- End plate of a robot's welded upper arm. It carries the elbow's reducer.
- Datum: the elbow axis, with the arm running back from it.
- Reducer: body 135 mm, flange 159 mm, twelve M6 screws on a 147 mm circle. It goes in from outside, and its flange must sit 3 mm below the plate's outer face.
- Torque through the flange: 400 N m working, 1030 at peak.
- A pin that steadies a gearbox stands inside, 125 mm above the axis, and is held by an M8 screw from outside.
- The arm's thinner side wall joins 140 mm behind the axis. The arm's underside is level with the axis, and its walls end 142 above.
- A stop for the forearm, a block 45 mm high, is welded to the plate's outer face behind the axis. It begins 83.5 mm from the axis.
- The arm must be held on a mill by this plate, and be grit-tight afterwards.
- 20 a year.

The reducer needs a true face, and welding would spoil one made earlier. So the plate is laser cut from S355, welded into the arm, and only then milled and tapped from outside in one setting. The forearm's stop is welded on before that too. It stands 2.5 mm outside the recess, so the tools must be long enough to pass its 45 mm.

It is 20 mm thick. The flange recess takes 3 mm and leaves 17 for the M6 threads. At peak torque each screw position passes 1030 / 0.0735 / 12 = 1.17 kN. The clamped flange carries this by friction if the screws are of class 12.9: tightened to 16 N m, each clamps with about 13 kN, and at a friction of 0.15 that holds 2.0 kN. Class 8.8 would hold only about 1.25 kN, with next to nothing in hand.

The recess is 162 mm wide, 3 mm more than the flange, because only the 135 mm bore centres the reducer. A chamfer leads it in. Round the axis the outline has a radius of 90 mm, so 9 mm of steel stands outside the recess.

The pin's screw head sinks into a counterbore. Two M10 holes, clear of the recess, hold the arm on the mill, so they alone are tapped before that setting. They are plugged afterwards.

The part in OpenSCAD (millimetres):

```openscad
/* Elbow seat. The origin is on the shoulder's axis, 720 behind the elbow axis and 75 above it:
x runs along the arm toward the elbow, y up, and z outward from the plate's inner face. */

$fn = 180;
eps = 0.01;

CLEAR_8 = 9;
COUNTERBORE_8 = [15, 8.5];  // diameter, depth
LEAD_IN = 0.5;
PORT_THREAD = 14;
FOAM_GAP = 2;

REDUCER_BODY = 135;
REDUCER_FLANGE = 159;
REDUCER_SEAT = 26;
REDUCER_LENGTH = 65;
REDUCER_PCD = 147;
REDUCER_SCREW = 6;
REDUCER_COUNT = 12;
REDUCER_GAP = 48;  // from its back to the middle of the worm gearbox

TORQUE_PIN_R = 125;
PLATE = 6;
ARM_W = 140;
ARM_H = 150;
ARM_L = 720;
ELBOW = [ARM_L, -ARM_H / 2];
ELBOW_R = 90;
ELBOW_LEAN = 6;
ELBOW_SEAT_T = 20;
ELBOW_SEAT_FROM = 580;
ARM_WORM = 50;
ARM_TOP = ARM_H / 2 - FOAM_GAP - PLATE;  // of the walls, under their rim
ELBOW_TIP = ARM_L + ELBOW_R / cos(ELBOW_LEAN) - (ARM_H / 2 + ARM_TOP) * tan(ELBOW_LEAN);
ELBOW_PORTS = [[596, 10], [765, 45]];  // they hold the seat on the mill, and are plugged
SEAT_ROOM = 3;  // round a reducer's flange
ELBOW_SINK = ARM_W - (ARM_WORM + REDUCER_GAP + REDUCER_LENGTH - REDUCER_SEAT);

function circle_of(pcd, count, start = 0) =
    [for (k = [0 : count - 1]) pcd / 2 * [cos(start + 360 * k / count), sin(start + 360 * k / count)]];

// Holes from the face at z = 0, against its z.
module drilled(d, depth, points = [[0, 0]]) {
    for (point = points)
        translate([point[0], point[1], -depth])
            cylinder(d = d, h = depth + eps);
}

// Holes for M10 plugs.
module ports(thickness, points) {
    drilled(8.5, thickness + eps, points);
    drilled(10, PORT_THREAD, points);
}

module counterbored(clear, bore, depth, points) {
    drilled(clear, depth + eps, points);
    drilled(bore[0], bore[1], points);
}

// The lead-in chamfer at the mouth of a bore.
module eased(d) {
    translate([0, 0, -2 * LEAD_IN])
        cylinder(r1 = d / 2 - LEAD_IN, r2 = d / 2 + LEAD_IN + eps, h = 2 * LEAD_IN + eps);
}

// The arm's side from start on, with the round case of the elbow under its end.
module elbow_outline(start) {
    polygon(concat(
        [for (a = [180 : 2 : 360 + ELBOW_LEAN]) ELBOW + ELBOW_R * [cos(a), sin(a)]],
        [[ELBOW_TIP, ARM_TOP], [start, ARM_TOP], [start, -ARM_H / 2]]
    ));
}

difference() {
    linear_extrude(ELBOW_SEAT_T)
        elbow_outline(ELBOW_SEAT_FROM);

    translate([ELBOW[0], ELBOW[1], ELBOW_SEAT_T]) {
        drilled(REDUCER_FLANGE + SEAT_ROOM, ELBOW_SINK);
        drilled(REDUCER_BODY, ELBOW_SEAT_T + eps);
        translate([0, 0, -ELBOW_SINK])
            eased(REDUCER_BODY);
        drilled(REDUCER_SCREW, ELBOW_SEAT_T + eps,
                circle_of(REDUCER_PCD, REDUCER_COUNT, 180 / REDUCER_COUNT));
        counterbored(CLEAR_8, COUNTERBORE_8, ELBOW_SEAT_T, [[0, TORQUE_PIN_R]]);
    }

    translate([0, 0, ELBOW_SEAT_T])
        ports(ELBOW_SEAT_T, ELBOW_PORTS);
}
```
